A guide rib keeps our track belt centred on its pulleys. If the rib ever climbs out of its groove, something on the outboard side has to catch the belt's edge. It must come off, because the endless belt is fitted from that side.

Datum is the pulley's outer face. The pulley is open inside to 144 mm diameter, and its hub is serviced through that opening. Tooth gaps reach down to 163.2 mm, tooth tips to 168.4 mm and the belt's back to 172.4 mm. The belt's edge runs 2.5 mm inside datum. Four M3 threads, 8 mm deep, lie on a 155 mm circle.

The glass is 111 mm from the axis. Side force on a slope, with the hose pulling downhill, is up to 220 N. It works in water and grit; 200 a year.

A flat ring does this, laser-cut from 3 mm 5052 sheet, which stands up to water, and tumbled to take off the sharp edges.

The 178 mm outside stands 2.8 mm above the belt's back, enough to catch its edge, and stays 22 mm off the glass. The bore matches the pulley's 144 mm opening, so the hub can still be reached.

Four countersunk M3 screws hold it with nothing standing proud. Their heads need 1.9 mm of the 3 mm sheet. If the whole 220 N acted beside one screw, prying about the bore's edge would raise it to about 600 N. That is a fraction of what an M3 stainless screw bears.

The part in FreeCAD (millimetres):

```python
"""Pulley flange."""

import math

import FreeCAD as App
import Part
from FreeCAD import Vector

CLEAR = {3: 3.4, 4: 4.5, 5: 5.5, 6: 6.6, 8: 9.0, 10: 11.0}  # ISO 273, medium
PLATE = 3.0
PULLEY_MOUTH = 144
FLANGE_D, FLANGE_PCD = 178, 155
MIDDLE = [(0, 0)]


def ring_of(count, pcd, start=0):
    return [(pcd / 2 * math.cos(a), pcd / 2 * math.sin(a)) for a in (math.radians(start + 360 * k / count) for k in range(count))]


def drill(shape, top, spots, d, depth):
    return shape.cut([Part.makeCylinder(d / 2, depth, Vector(x, y, top - depth)) for x, y in spots])


def countersink(shape, top, spots, d, depth):
    """For an ISO 10642 head."""
    shape = drill(shape, top, spots, CLEAR[d], depth)
    height = 0.62 * d
    return shape.cut([Part.makeCone(d / 2, 1.12 * d, height, Vector(x, y, top - height)) for x, y in spots])


FLANGE_SCREWS = ring_of(4, FLANGE_PCD, 45)


def make_pulley_flange():
    ring = Part.makeCylinder(FLANGE_D / 2, PLATE)
    ring = drill(ring, PLATE, MIDDLE, PULLEY_MOUTH, PLATE)
    ring = countersink(ring, PLATE, FLANGE_SCREWS, 3, PLATE)
    return ring.removeSplitter()


result = make_pulley_flange()
Part.show(result)
```
